Behind the nose skirt of a 425 kg cleaning robot, a rubber safety edge senses contact. This part backs it. 200 a year.

- Datum: floor under the rear axle; y is negative ahead.
- The skirt's outside at this height is an oval centred at y −192.5: x = 425 r cos t, y = −192.5 + 620.5 r sin t, with r = 0.88(|cos t|⁵ + |sin t|⁵)^(−1/5) + 0.12.
- The safety edge is bonded on. Its channel takes a 6 mm edge, seated 22 mm inside that oval, underside at z 202.
- It is carried by a 60 mm square post, corner radius 8, centred at y −722.
- From below, a driver must reach M6 screws above at x ±260, y −715. From above, two M4 screws go in at x −194 and −176, y −734.
- Push: 1,470 N, the drives' peak, anywhere along the front.
- Wet surroundings. The edge-finishing machine takes 300 mm.

The safety edge needs a stiff seat that follows the nose, and its channel already sets 6 mm. A flat S235 plate, laser cut and welded to the post, gives both without a bend. It is about 700 mm wide and runs back to y −696, so it is 95 mm deep.

A notch lets it slide round the post from the front, leaving 39 mm of steel ahead of the post. At 60 mm, the post's own size, the notch would have no clearance, and a tube 0.6 mm over size, which a 1% tolerance allows, would not enter. So it is 61 mm wide, with 6 mm corners in place of 8 for a tube whose corners come out sharper; the welds bridge the gap, 0.5 mm a side on a true tube. The worst push is at a corner, 320 mm out from the post's side: 1,470 × 0.32 = 470 N m. In its own plane the section there has 6 × 95²/6 = 9,000 mm³, so 52 MPa.

Two 14 mm holes pass the driver for the screws above. One 32 × 14 window serves both M4 screws, whose heads span 25 mm. At 700 mm the plate is too long for the finishing machine, so its edges are ground by hand before powder coating.

CAD program (OpenSCAD, mm):

```openscad
// Bumper plate. The nose skirt gives 2 mm, presses the safety edge and lands on this steel. Drivers pass through its holes.

$fn = 96;

SKIRT_ROW = [425, -813, 428, 5.0, 5.2];  // half width, nose, tail, front and rear exponents
PLAN_POINTS = 40;
CROWN = 0.12;
SHELF_SCREW = [260, -715];
SCREW_PASS = 14;
RAIL_WALL = 4;
CASTOR_Y = -722;
POST = 60;
CLIFF_AT = [-185, -740];
CLIFF_HOLES = [9, 6];
BUMPER_T = 6;
BUMPER_BACK = -696;
BUMPER_INSET = 22;
SPLINE_STEPS = 16;
eps = 0.1;

function at(points, k) = points[(k + 2 * len(points)) % len(points)];

function chord(points, k) = at(points, k + 1) - at(points, k - 1);

// Points round one level of the body: a full oval with a slight crown on every side.
function plan(half, nose, tail, front, rear) = [
    for (k = [0 : PLAN_POINTS - 1])
        let (
            a = 90 + 360 * k / PLAN_POINTS,
            x = cos(a),
            y = sin(a),
            n = y > 0 ? rear : front,
            reach = (1 - CROWN) * pow(pow(abs(x), n) + pow(abs(y), n), -1 / n) + CROWN
        )
        [half * reach * x, (nose + tail) / 2 + (tail - nose) / 2 * reach * y]
];

// Each point moved out along its normal.
function moved(points, out) = [
    for (k = [0 : len(points) - 1])
        let (t = chord(points, k))
        points[k] + [t[1], -t[0]] / norm(t) * out
];

// Tangent at point k of the closed cubic spline with continuous curvature.
// The influence of the other points fades by sqrt(3) - 2 per step.
function slope(points, k, reach = 14) =
    sqrt(3) / 2
    * ([for (j = [-reach : reach]) pow(sqrt(3) - 2, abs(j))]
       * [for (j = [-reach : reach]) chord(points, k + j)]);

function loop(points) =
    let (slopes = [for (k = [0 : len(points) - 1]) slope(points, k)])
    [
        for (k = [0 : len(points) - 1], i = [0 : SPLINE_STEPS - 1])
            let (t = i / SPLINE_STEPS, s = 1 - t)
            points[k] * (1 + 2 * t) * s * s
            + slopes[k] * t * s * s
            + at(points, k + 1) * t * t * (3 - 2 * t)
            - at(slopes, k + 1) * t * t * s
    ];

module oblong(width, height, radius) {
    hull()
        for (i = [-1, 1], j = [-1, 1])
            translate([i * (width / 2 - radius), j * (height / 2 - radius)])
                circle(radius);
}

module bumper_line(inset, back) {
    intersection() {
        polygon(loop(moved(
            plan(SKIRT_ROW[0], SKIRT_ROW[1], SKIRT_ROW[2], SKIRT_ROW[3], SKIRT_ROW[4]),
            -inset)));
        translate([-500, -900])
            square([1000, back + 900]);
    }
}

// passes a tube that is over size or sharp at its corners
module post() {
    translate([0, CASTOR_Y + 10])
        oblong(POST + 1, POST + 20, 1.5 * RAIL_WALL);
}

module window() {
    translate([CLIFF_AT[0], CLIFF_AT[1] + CLIFF_HOLES[1]])
        oblong(32, 14, 7);
}

difference() {
    linear_extrude(BUMPER_T)
        difference() {
            bumper_line(BUMPER_INSET, BUMPER_BACK);
            post();
            window();
        }
    for (side = [-1, 1])
        translate([side * SHELF_SCREW[0], SHELF_SCREW[1], -eps])
            cylinder(d = SCREW_PASS, h = BUMPER_T + 2 * eps);
}
```
